Inside a survey boat's electronics pod, a 950 g battery, 75 mm long, 134 wide and 46 high, lies on an aluminium tray. It must not shift, even with the boat on its side. Pads above hold it down. To change it, the crew lifts it 10.5 mm, slides it 44 mm aft and takes it out. From the battery's middle on the tray, M3 × 8 screws come up 5 mm through the tray at 22 fore and aft, 73 to each side. Circuit boards end 43 mm ahead, at up to 30 mm height; speed controllers begin 79 mm to each side. The same part holds three power sockets: one 16 × 16 × 8.2 mm, lying across the boat 52 aft and 8 to 24 to port, and two 12 × 13.3 × 5.3 mm, 59 aft and 56 to 68 out. Forty a year.

One insulating piece can fence the battery and hold the sockets. With walls this thin and 40 a year, it is sintered in PA12.

The fence is a closed ring with a 76 × 135 mm pocket, so the battery has 0.5 mm all round. Its walls are 2.5 mm thick and 8 high: the 10.5 mm lift clears them, and on its side the battery leans on them with only 0.95 × 9.81 = 9.3 N. The front wall alone rises to 30 mm, between the battery and the boards' edges.

Behind the fence a 1.2 mm apron carries three open-ended troughs with sides 4 mm high, where the sockets are glued. The tallest socket's top is at 9.4 mm, so the battery also slides over that.

Four round ears, 9 mm across, have blind holes 6 mm deep for M3 inserts; they end 77.5 mm out, clear of the controllers.

The model, in OpenSCAD:

```openscad
// Pod chassis. Screwed to the tray: it fences the battery, and its apron holds three sockets.
// x runs aft from the pod's middle, port is -y, and z runs up from the boat's deck: the battery's middle on the tray is at (37, 0, 17.4).

$fn = 96;
eps = 0.01;

POD_BOTTOM = 8;
POD_BASE_T = 4.76;
POD_FLOOR = POD_BOTTOM + POD_BASE_T;
TRAY_T = 3.04;
TRAY_GAP = 1.6;
EAR_D = 9;
TRAY_Z = POD_FLOOR + TRAY_GAP;
TRAY_TOP = TRAY_Z + TRAY_T;
BATTERY_X = 37;
BATTERY = [75, 134, 46];
FENCE_T = 2.5;
FENCE_H = 8;
FENCE_FRONT_H = 30;
APRON_X = 99;
APRON_T = 1.2;
CHASSIS_SCREWS = [for (i = [-1, 1], j = [-1, 1]) [BATTERY_X + i * 22, j * 73]];
BATTERY_LINK_AT = [89, -8];  // plugs under the hatch
PHASE_LINK_AT = [96, 56];
BATTERY_LINK = [16, 16, 8.2];
PHASE_LINK = [12, 13.3, 5.3];
SIDES = [-1, 1];

// The battery's plug and the two motors' plugs, each as place, turn and size: x points from the socket to the plug.
LINK_PLACES = [
    [BATTERY_LINK_AT, 90, BATTERY_LINK],
    for (side = SIDES) [[PHASE_LINK_AT[0], side * PHASE_LINK_AT[1]], -side * 90, PHASE_LINK]
];

length = BATTERY[0] + 1;
width = BATTERY[1] + 1;
wall = 2 * FENCE_T;

module rounded_rectangle(x, y, r) {
    offset(r = r) square([x - 2 * r, y - 2 * r], center = true);
}

// A box centred in x and y that stands on z = 0.
module block(x, y, z) {
    translate([-x / 2, -y / 2, 0]) cube([x, y, z]);
}

module apron() {
    translate([BATTERY_X, -(width + wall) / 2, 0])
        cube([APRON_X - BATTERY_X, width + wall, APRON_T]);
}

module fence() {
    linear_extrude(FENCE_H) {
        translate([BATTERY_X, 0]) rounded_rectangle(length + wall, width + wall, 7);
        for (p = CHASSIS_SCREWS) translate(p) circle(d = EAR_D);
    }
    // shields the boards
    translate([BATTERY_X - length / 2 - FENCE_T, -(width - 20) / 2, 0])
        cube([FENCE_T, width - 20, FENCE_FRONT_H]);
}

module battery_space() {
    translate([BATTERY_X, 0, -eps])
        linear_extrude(FENCE_H + 2 * eps) rounded_rectangle(length, width, 4.5);
}

module sockets() {
    for (link = LINK_PLACES)
        translate(link[0]) rotate(link[1]) translate([-link[2][0] / 2, 0, 0])
            block(link[2][0], link[2][1] + 4, APRON_T + 4);
}

module socket_channels() {
    for (link = LINK_PLACES)
        translate(link[0]) rotate(link[1]) translate([-link[2][0] / 2, 0, APRON_T])
            block(link[2][0] + 2 * eps, link[2][1] + 0.4, 4 + eps);
}

module screw_holes() {
    for (p = CHASSIS_SCREWS)
        translate([p[0], p[1], -eps]) cylinder(r = 2, h = 6 + eps);
}

translate([0, 0, TRAY_TOP])
difference() {
    union() {
        apron();
        fence();
        sockets();
    }
    battery_space();
    socket_channels();
    screw_holes();
}
```
